An air filter-regulator has to hang behind the upper rear bar of a table frame, with its knob up and its bowl free below. The bar's top is flat up to 6 mm from its rear face and has two holes for M4 screws, 28 mm apart and 23 mm in from its rear face; the regulator has a body 40 mm square and, above it, a neck with an M30 x 1.5 thread, 12 mm long, whose nut is 5 mm thick and 36 mm across flats. Between the bar's rear face and the back of the table's legs there are 82 mm; a hand on the knob may press down with 50 N, and we build 150 tables a year.

The bar's top is already level, so a flat plate lying on it can hold the regulator by its neck. No bend is needed, only a laser cut outline in S235.

The neck's centre is 51 mm from the screws: 23 mm to the bar's rear face, 20 mm for half the body, and 8 mm of air between them. The plate is 44 mm wide and 83 mm long. It ends 22 mm behind the neck's centre, 50 mm behind the bar, well inside the room given.

At 4 mm thick, plate and nut use 9 of the neck's 12 mm of thread. Pressing with 50 N bends the plate at the edge of the bar's flat top, 34 mm away, with 1.7 N m. The section modulus there is 44 x 4²/6 = 117 mm³, so the stress is 15 MPa.

The large hole is 30.5 mm, for the thread with a little play, and leaves 6.75 mm of steel at each side. Two 4.5 mm holes take the screws, and the corners are rounded to 5 mm for the hands that reach there.

CAD program (CadQuery, mm):

```python
"""Regulator bracket. The origin is on the neck's axis, level with the bar's top; y points forward, from the neck to the screws."""

import cadquery as cq

CLEAR = {3: 3.4, 4: 4.5, 5: 5.5, 6: 6.6, 8: 9, 10: 11}  # clearance holes by thread
CUT_PLAY = 0.5  # across a fit that has a laser-cut or folded side
LEG_Y = 332
BAR_W = 46
BAR_BACK = 4
WEB_Y = LEG_Y - BAR_BACK
REGULATOR_Y = 356
REGULATOR_NECK = 30
REGULATOR_SCREWS = 28
BRACKET_T = 4

reach = REGULATOR_Y - WEB_Y + BAR_W / 2
bracket = (
    cq.Workplane("XY")
    .box(44, reach + 10 + 22, BRACKET_T, centered=(True, True, False))
    .translate((0, (reach + 10 - 22) / 2, 0))
    .edges("|Z")
    .fillet(5)
    .faces(">Z")
    .workplane(origin=(0, 0, 0))
    .hole(REGULATOR_NECK + CUT_PLAY)
    .pushPoints([(-REGULATOR_SCREWS / 2, reach), (REGULATOR_SCREWS / 2, reach)])
    .hole(CLEAR[4])
)

result = bracket
```
